Our sludge hose has a 4 inch cam-and-groove coupler to A-A-59326. The pump's riser ends in plain stainless pipe, 114.3 mm outside with a 6 mm wall. Design the piece that joins the two for good on the pipe's side, and by hand on the hose's.

Measured from the pipe's end, along its axis:

- The hose's coupler takes a nose 119.6 mm across.
- Its cams need a round groove 20 mm wide and 4.5 deep, centred 21 mm from the nose's tip.
- The coupler's body needs at least 50 mm of length beyond the pipe.

The pump makes up to 2.5 bar, and gritty sludge with stones up to 32 mm passes through. The hose is changed often, under dirty conditions. 40 a year.

The hose's coupler fixes the outside, so the work is in the bore and in the joint to the pipe.

I turn it from hollow bar of 304, which welds to the stainless pipe and doesn't rust where the coupler's gasket seals. At 40 a year, bar needs no pattern.

The bore is 102 mm against the pipe's 102.3, so there is almost no step for stones to strike. A socket 114.6 mm across and 10 deep slips over the pipe and centres the piece for welding. Plain pipe can come 0.5 mm or more over its 114.3, so where the socket won't go on, the pipe's last 10 mm are first skimmed to 114.3. Round it the outside grows to 121.6, which leaves 3.5 mm of wall.

The nose stands 58 mm beyond the pipe. Its groove is cut as an arc, 20 mm wide and 4.5 deep, and leaves 4.3 mm of wall. At 2.5 bar the coupler pulls with 0.25 × π/4 × 119.6² = 2.8 kN, only 2 MPa in that wall. A 2 mm chamfer at the tip leads the nose into the coupler. The flat end face inside it, 5.8 mm wide, presses on the coupler's gasket and makes the seal, so it must stay free of dents.

The part in FreeCAD (millimetres):

```python
"""Outlet coupling."""

import FreeCAD as App
import Part
from FreeCAD import Vector

OUTLET_D = 114.3
COUPLING_L = 68
COUPLING_D, COUPLING_GROOVE = 119.6, (20, 4.5)


def make_outlet_coupling():
    """Its nose is a 4 inch cam-and-groove adaptor to A-A-59326, with a round groove for the cams."""
    r, top, socket, (width, depth) = COUPLING_D / 2, COUPLING_L - 10, OUTLET_D / 2 + 0.15, COUPLING_GROOVE
    points = [(r, top - 11), (r, top - 2), (r - 2, top), (52, top), (51, top - 1), (51, 0), (socket, 0), (socket, -10), (r + 1, -10), (r + 1, 6), (r, 7), (r, top - 11 - width)]
    outline = Part.makePolygon([Vector(x, 0, z) for x, z in points])
    groove = Part.Arc(Vector(r, 0, top - 11 - width), Vector(r - depth, 0, top - 11 - width / 2), Vector(r, 0, top - 11)).toShape()
    profile = Part.Face(Part.Wire(outline.Edges + [groove]))
    return profile.revolve(Vector(0, 0, 0), Vector(0, 0, 1), 360)


result = make_outlet_coupling()
Part.show(result)
```
